Lift-out pesticide tank for a drone: 10 L plus air, 1,000 a year. Datum: x across, y rearward from the craft's centre, z up from the ground.

It rests on pads, tops at z = 317, at (±62, -120) and (±103, 69). Below them it hangs through an opening, |x| < 86 and |y| < 103, with corners cut 23 mm in front and 37 mm behind. It must fit one way only.

Above the pads, a wall stands at y = -152, turning 49° rearward at x = ±83; the battery starts at y = 150. Stay below z = 500.

Sprung 8 mm pins at y = 15, z = 262 reach in to x = ±77 and hold it down. One handle lifts the full tank, or the 15.4 kg craft through the pins.

The outlet boss, with a 28 mm collar and 36 mm flange, is welded underneath at (0, -55, 70). The filler takes a DIN 61 canister cap, 67 mm across.

A closed vessel with a hollow handle is a blow moulding. HDPE resists the chemicals, and I draw the wall at 2 mm.

The shape is a wide shoulder that sits on the pads and a narrower well that hangs through the opening, 168 mm across. Together they hold about 11.5 L. The well's corners are cut by 22 mm in front and 36 mm behind. Turned round, the small cuts would foul the opening's large ones, so it goes in one way.

Each side has a pocket 8.5 mm deep with 3° of draft. The pins reach 7 mm into it, and the tank can rise less than 1 mm before they hold it.

The floor falls 4° from both sides to the middle line, where a flat collar takes the outlet boss through a 28 mm hole.

The handle bridges a dip in the top, with about 40 mm for the fingers, and stays within z = 451. The neck stands ahead of it, clear for pouring, with the canister thread blown into it.

The part in FreeCAD (millimetres):

```python
"""Tank."""

import math

import FreeCAD as App
import Part
from FreeCAD import Vector

ARM_Z = 290
PLATE_T = 3
FRAME_GAP = 40
FLOOR_Z, CEILING_Z = ARM_Z - FRAME_GAP / 2, ARM_Z + FRAME_GAP / 2  # the room between the plates
DECK_Z = CEILING_Z + PLATE_T
TANK_T, TANK_R, WELL_R, TANK_BLEND, PAD_T = 2, 7, 10, 2, 4
TANK_Z = DECK_Z + PAD_T
TANK_PLAN = [(0, -145), (80, -143), (137, -77), (120, 74), (76, 130), (0, 133)]
TANK_FLANK = [(137, -77, 344), (120, 74, 350), (66, 100, 408)]  # three points of the sloping side
TANK_RIDGE = [(-160, 399), (-38, 404), (-2, 376), (34, 376), (100, 419), (150, 380)]  # top line, with the dip under the handle
TANK_CROWN_R, TANK_RIDGE_R = 300, 28
WELL_X = 84
WELL_PLAN = [(0, -101), (62, -99), (WELL_X, -77), (WELL_X, 63), (48, 99), (0, 101)]  # the part that hangs through the frame
OUTLET_Y, OUTLET_D, OUTLET_Z, OUTLET_HOLE, SUMP_Z, SUMP_SLOPE = -55, 38, 70, 28, 73, 4
NECK_Y, NECK_D, NECK_TOP = -105, 56, 425
NECK_PITCH = 6
NECK_TURNS = 1.5
RIDGE_Z = 413.8
RIDGE_H = 2.3
RIDGE_ROOT = 3.4
RIDGE_CREST = 1.4
RIDGE_HOLLOW = 0.5
HANDLE_W, HANDLE_TOP_W, HANDLE_H, HANDLE_EDGE_R, HANDLE_R = 46, 30, 25, 5, 55
HANDLE_LINE = [(-76, 385), (58, 450), (116, 390)]
LATCH_Y = 15
LATCH_DROP = 8
LATCH_PIN_D = 8
LATCH_Z = FLOOR_Z - LATCH_DROP
POCKET_L, POCKET_H, POCKET_X, POCKET_RISE, POCKET_R, POCKET_DRAFT = 26, 10, 75.5, 0.6, 1.5, 3
SIDES = (-1, 1)


def tan(degrees):
    return math.tan(math.radians(degrees))


def whole(half):
    """A symmetric outline from its right half."""
    return [*half, *((-x, y) for x, y in reversed(half) if x)]


def directions(points):
    return [(b - a).normalize() for a, b in zip(points, points[1:])]


def rounded_corner(p, u, v, radius):
    """The start, middle and end of the arc at a corner where direction u turns to v."""
    half = u.getAngle(v) / 2
    setback = radius * math.tan(half)
    middle = p + (v - u).normalize() * (radius / math.cos(half) - radius)
    return p - u * setback, middle, p + v * setback


def outline(points, radius=0, inset=0):
    """A closed anticlockwise outline with its corners rounded, drawn in by inset."""
    points = [Vector(x, y, 0) for x, y in points]
    runs = directions(points + points[:1])
    turns = list(zip(runs[-1:] + runs[:-1], runs))
    corners = [p + (v - u) * (inset / math.sin(u.getAngle(v))) for p, (u, v) in zip(points, turns)]
    if not radius:
        return Part.makePolygon(corners + corners[:1])
    arcs = [rounded_corner(p, u, v, radius) for p, (u, v) in zip(corners, turns)]
    edges = []
    for arc, following in zip(arcs, arcs[1:] + arcs[:1]):
        edges.append(Part.Arc(*arc).toShape())
        edges.append(Part.LineSegment(arc[2], following[0]).toShape())
    return Part.Wire(edges)


def rounded_line(points, radius, drop=0):
    """The edges of a line in the YZ plane with rounded corners, lowered square to itself by drop."""
    points = [Vector(0, y, z) for y, z in points]
    runs = directions(points)
    downs = [Vector(0, run.z, -run.y) for run in runs]
    edges, start = [], points[0] + downs[0] * drop
    for p, u, v, m, n in zip(points[1:], runs, runs[1:], downs, downs[1:]):
        first, middle, last = rounded_corner(p, u, v, radius)
        first = first + m * drop
        middle = middle + (m + n).normalize() * drop
        last = last + n * drop
        edges.append(Part.LineSegment(start, first).toShape())
        edges.append(Part.Arc(first, middle, last).toShape())
        start = last
    edges.append(Part.LineSegment(start, points[-1] + downs[-1] * drop).toShape())
    return edges


def beyond(point, normal):
    """A block that covers the side of a plane to which its normal points."""
    block = Part.makeBox(1000, 1000, 500, Vector(-500, -500, 0))
    block.Placement = App.Placement(point, App.Rotation(Vector(0, 0, 1), normal))
    return block


POCKET_Z = LATCH_Z + (POCKET_H - LATCH_PIN_D) / 2 - POCKET_RISE  # the tank can rise by no more than that


def slot(x, r):
    """A slot outline square to the x axis, with ends of radius r."""
    y = (POCKET_L - POCKET_H) / 2
    a = Vector(x, LATCH_Y - y, POCKET_Z - r)
    b = Vector(x, LATCH_Y + y, POCKET_Z - r)
    c = Vector(x, LATCH_Y + y, POCKET_Z + r)
    d = Vector(x, LATCH_Y - y, POCKET_Z + r)
    return Part.Wire([
        Part.LineSegment(a, b).toShape(),
        Part.Arc(b, Vector(x, LATCH_Y + y + r, POCKET_Z), c).toShape(),
        Part.LineSegment(c, d).toShape(),
        Part.Arc(d, Vector(x, LATCH_Y - y - r, POCKET_Z), a).toShape(),
    ])


def latch_pocket(wall):
    """The pocket on the +x side, which opens along x from its floor."""
    floor, r = POCKET_X - wall, POCKET_H / 2 + wall
    depth = WELL_X - POCKET_X + TANK_T + 1
    pocket = Part.makeLoft([slot(floor, r), slot(floor + depth, r + depth * tan(POCKET_DRAFT))], True, True)
    return pocket.makeFillet(POCKET_R + wall, [e for e in pocket.Edges if abs(e.CenterOfMass.x - floor) < 0.01])


def tank_body(wall=0):
    """The tank as one solid or, with wall, the room inside it."""
    axis_z = TANK_RIDGE[0][1] - TANK_CROWN_R
    ridge = rounded_line(TANK_RIDGE, TANK_RIDGE_R, wall)
    a, b = ridge[0].Vertexes[0].Point, ridge[-1].Vertexes[-1].Point
    base = Part.makePolygon([b, Vector(0, b.y, axis_z), Vector(0, a.y, axis_z), a])
    crown = Part.Face(Part.Wire(ridge + base.Edges))
    crown.rotate(Vector(0, 0, axis_z), Vector(0, 1, 0), -60)
    shoulder = crown.revolve(Vector(0, 0, axis_z), Vector(0, 1, 0), 120)
    plan = Part.Face(outline(whole(TANK_PLAN), 0, wall))
    plan.translate(Vector(0, 0, TANK_Z + wall))
    shoulder = shoulder.common(plan.extrude(Vector(0, 0, 150)))
    for s in SIDES:
        p, q, r = [Vector(s * x, y, z) for x, y, z in TANK_FLANK]
        normal = (q - p).cross(r - p)
        normal = (normal * normal.z).normalize()
        shoulder = shoulder.cut(beyond(p - normal * wall, normal))
    shoulder = shoulder.makeFillet(TANK_R - wall, creases(shoulder))

    plan = Part.Face(outline(whole(WELL_PLAN), 0, wall))
    plan.translate(Vector(0, 0, SUMP_Z - 10))
    well = plan.extrude(Vector(0, 0, TANK_Z + 25 - SUMP_Z))
    for s in SIDES:
        normal = Vector(-s * tan(SUMP_SLOPE), -tan(SUMP_SLOPE / 4), 1).normalize()
        well = well.cut(beyond(Vector(0, OUTLET_Y, SUMP_Z) + normal * wall, normal * -1))
    well = well.makeFillet(WELL_R - wall, [e for e in creases(well) if e.CenterOfMass.z < TANK_Z])

    path = rounded_line(HANDLE_LINE, HANDLE_R)
    start, run = path[0].Vertexes[0].Point, path[0].tangentAt(path[0].FirstParameter)
    across = Vector(-1, 0, 0)
    half = [(0, -HANDLE_H / 2), (HANDLE_W / 2, 0.8 - HANDLE_H / 2), (HANDLE_TOP_W / 2, HANDLE_H / 2 - 0.5), (0, HANDLE_H / 2)]
    section = outline(whole(half), HANDLE_EDGE_R - wall, wall)
    section.Placement = App.Placement(start, App.Rotation(across, run.cross(across), run, "ZXY"))
    handle = Part.Wire(path).makePipeShell([section], True, False)

    neck = Part.makeCylinder(NECK_D / 2 - wall, 45 + wall, Vector(0, NECK_Y, NECK_TOP - 45))
    body = shoulder.fuse(well).removeSplitter()
    body = body.fuse(handle).removeSplitter()
    body = body.fuse(neck).removeSplitter()
    body = body.makeFillet(TANK_BLEND + wall, creases(body, hollow=True))
    r = OUTLET_D / 2 - wall * tan(22.5)
    body = body.fuse(Part.makeCone(r, r + 12, 12, Vector(0, OUTLET_Y, OUTLET_Z + wall))).removeSplitter()
    pocket = latch_pocket(wall)
    return body.cut(pocket).cut(pocket.mirror(Vector(0, 0, 0), Vector(1, 0, 0)))


def creases(solid, hollow=False):
    """The edges at which faces meet at more than a few degrees; if asked, only those in a hollow."""
    found = []
    for edge in solid.Edges:
        faces = solid.ancestorsOfType(edge, Part.Face)
        if len(faces) != 2:
            continue
        middle = edge.valueAt(edge.getParameterByLength(edge.Length / 2))
        m, n = [face.normalAt(*face.Surface.parameter(middle)) for face in faces]
        if math.degrees(m.getAngle(n)) > 10:
            beside = middle - (n - m * n.dot(m)).normalize() * 0.2
            if not hollow or faces[0].distToShape(Part.Vertex(beside))[0] > 0.1:
                found.append(edge)
    return found


def neck_thread(sunk=0):
    """The ridge of a right-handed canister thread, which begins at RIDGE_Z on the +y side."""
    root, flank = NECK_D / 2 - sunk, (RIDGE_ROOT - RIDGE_CREST) / 2
    foot, crest = root - RIDGE_H / 2, root + RIDGE_H
    section = [(foot, (RIDGE_ROOT + flank) / 2), (crest, RIDGE_CREST / 2), (crest, -RIDGE_CREST / 2), (foot, -(RIDGE_ROOT + flank) / 2)]
    profile = Part.makePolygon([Vector(x, 0, z) for x, z in section + section[:1]])
    path = Part.Wire(Part.makeHelix(NECK_PITCH, NECK_TURNS * NECK_PITCH, root))
    ridge = path.makePipeShell([profile], True, True)
    ridge.rotate(Vector(0, 0, 0), Vector(0, 0, 1), 90)
    ridge.translate(Vector(0, NECK_Y, RIDGE_Z))
    return ridge


tank = tank_body().fuse(neck_thread()).removeSplitter()
tank = tank.cut(tank_body(TANK_T))
tank = tank.cut(neck_thread(TANK_T + RIDGE_H - RIDGE_HOLLOW))
tank = tank.cut(Part.makeCylinder(OUTLET_HOLE / 2, 6, Vector(0, OUTLET_Y, OUTLET_Z - 1)))

result = tank.removeSplitter()
Part.show(result)
```
